This part ties a bed actuator's plastic housing to the bed, and carries 6000 N of push and 4000 N of pull. Measure from the housing's rear face. The bed's 10 mm pin lies crosswise 20 mm behind it and passes through a 6 mm lug. Inside, the two housing halves close round an octagonal pocket, 28.9 mm across flats, from 3.85 to 8.15 mm deep; between pocket and face is a round opening of 21.2 mm, with a groove for a 21 x 1.5 mm O-ring. The groove is 23.4 mm across and 2.2 mm deep from the face, where it is open, so this part must cover it. Some beds need the lug turned by 90 degrees. It gets splashed in cleaning, and we need 100,000 a year.

Zinc die casting suits a forked shape at this volume, and only the pin hole needs a tool afterwards: it is cored, then reamed to 10.1 mm. An octagonal flange, 4 mm thick, is trapped as the housing closes, stops the part turning and lets it sit in either of the two positions. The round 21 mm neck gives the O-ring its seat, and the wider body behind it covers the groove.

Behind the face the body is 25 mm across. Each prong is 9.45 mm thick at the pin, so push bears on the hole with 6000 / (10 x 18.9) = 32 MPa. The slot is 6.1 mm at the parting in its middle and opens slightly both ways for draft. Left solid, the base would be a thick lump that cools slowly and draws pores, so three pockets are cored from the inner end, two under the prongs and one under the slot.

The part in build123d (millimetres):

```python
"""Rear clevis."""

import math
from build123d import *

REAR_PIN_X = 20
PIN_HOLE, SLOT = 10.1, 6.1  # for an ISO 2341 pin of 10 and a lug of 6
REAR_D, REAR_L = 25, 30
REAR_BASE, NECK_D, NECK_L, FLANGE_R, FLANGE_T = 4, 21, 4, 15.5, 4


def slope(degrees):
    return math.tan(math.radians(degrees))


def outline(points, plane=Plane.XZ, radius=0.0):
    """A closed polygon on a plane; on XZ it is the half section (r, z) of a round piece."""
    with BuildSketch(plane) as sketch:
        with BuildLine():
            Polyline(*points, close=True)
        make_face()
        if radius:
            fillet(sketch.vertices(), radius)
    return sketch.sketch


def rear_clevis_pockets():
    """Three cored pockets under the prongs and the slot keep the casting's walls even"""
    with BuildPart() as pockets:
        with BuildSketch(Plane.XY.offset(-NECK_L - FLANGE_T)) as section:
            Circle(NECK_D / 2 - 2)
            Rectangle(SLOT + 3, NECK_D, mode=Mode.SUBTRACT)
            fillet(section.vertices(), 1)
        extrude(amount=NECK_L + FLANGE_T + 10, taper=1.2)
        with BuildSketch(Plane.XY.offset(-NECK_L - FLANGE_T)):
            RectangleRounded(5, 14, 2)
        extrude(amount=NECK_L + FLANGE_T + 0.5, taper=2)
    return pockets.part


def rear_clevis_slot():
    """The slot and the room beyond the prongs' tips, with their draft from the parting."""
    def above(z):
        drop = REAR_D * slope(1.2)
        return outline([(0, z), (REAR_D, z - drop), (REAR_D, 2 * REAR_L), (-REAR_D, 2 * REAR_L), (-REAR_D, z - drop)], Plane.YZ)

    wide = SLOT / 2 + REAR_D * slope(0.5)
    with BuildPart() as slot:
        extrude(outline([(SLOT / 2, 0), (wide, REAR_D), (-wide, REAR_D), (-SLOT / 2, 0), (-wide, -REAR_D), (wide, -REAR_D)], Plane.XY), REAR_L + 1)
        extrude(above(REAR_BASE), REAR_D, both=True, mode=Mode.INTERSECT)
        extrude(above(REAR_L - 0.02), REAR_D, both=True)
    return slot.part


hole = PIN_HOLE

r = REAR_D / 2
with BuildPart() as clevis:
    revolve(outline([(0, -NECK_L), (NECK_D / 2, -NECK_L), (NECK_D / 2, 0.1), (r, 0.1), (r, REAR_L - 0.8), (r - 0.8, REAR_L), (0, REAR_L)]))
    with BuildSketch(Plane.XY.offset(-NECK_L)):  # the octagon keys it, upright or turned by 90 degrees
        RegularPolygon(FLANGE_R, 8)
    extrude(amount=-FLANGE_T)
    revolve(outline([(NECK_D / 2 + 1, -NECK_L), (FLANGE_R + 1, -NECK_L), (FLANGE_R + 1, -NECK_L - 0.15)]), mode=Mode.SUBTRACT)  # draft
    add([rear_clevis_slot(), rear_clevis_pockets()], mode=Mode.SUBTRACT)
    with Locations((0, 0, REAR_PIN_X)):
        Cylinder(hole / 2, REAR_D + 2, rotation=(0, 90, 0), mode=Mode.SUBTRACT)

result = clevis.part
```
